A drone of 6.3 kg lands on two level skids, each bonded at its middle into a tee on the leg.

From the middle of the skid:
- The tee reaches 19 mm each way and has a 10.3 mm bore.
- Foam sleeves with a 9 mm bore are pushed on and cover 20 to 150 mm each way.
- Rubber end caps, 9.4 mm bore and 8 mm deep inside, close both ends outside the foam.
- In a landing on the ends, each skid takes 31 N for every g at 150 mm from the middle. It should stand 5 g without a permanent bend.
- Wet grass and grit; low mass.
- Quantity: 240 a year.

The tee, the foam and the caps all suit a 10 mm tube, so what remains is material, wall and length.

The worst bending is where the tube leaves the tee, 131 mm from the load: 31 x 131 = 4,060 N·mm a g. With a 1 mm wall the section modulus is 58 mm³, so the stress is 70 MPa a g, or 350 MPa at 5 g. 6061 yields near 275 MPa and would stay bent. 7075-T6 yields near 500 MPa and holds.

The foam ends at 150 mm and a cap takes 8 mm. With 0.5 mm between them, half the length is 158.5 mm and the whole tube 317 mm.

It is drawn tube, sawn to length, with no holes, because the tee is bonded on and the rest is pushed on. All end edges have a 0.3 mm chamfer, so they don't cut the foam or the caps on the way in. Anodising protects it from wet and grit.

CAD program (build123d, mm):

```python
"""Skid tube, along Z from one end; the middle of the skid is at Z = 158.5."""

from build123d import *

TUBE_EDGE = 0.3
SKID_D = 10
SKID_WALL = 1
SKID_L = 317
ON_Z = (Align.CENTER, Align.CENTER, Align.MIN)


def tube(d, length, wall):
    with BuildPart() as part:
        Cylinder(d / 2, length, align=ON_Z)
        Cylinder(d / 2 - wall, length, align=ON_Z, mode=Mode.SUBTRACT)
    return part.part


d = SKID_D
length = SKID_L
wall = SKID_WALL

with BuildPart() as part:
    add(tube(d, length, wall))
    chamfer(part.edges().filter_by(GeomType.CIRCLE), TUBE_EDGE)

result = part.part
```
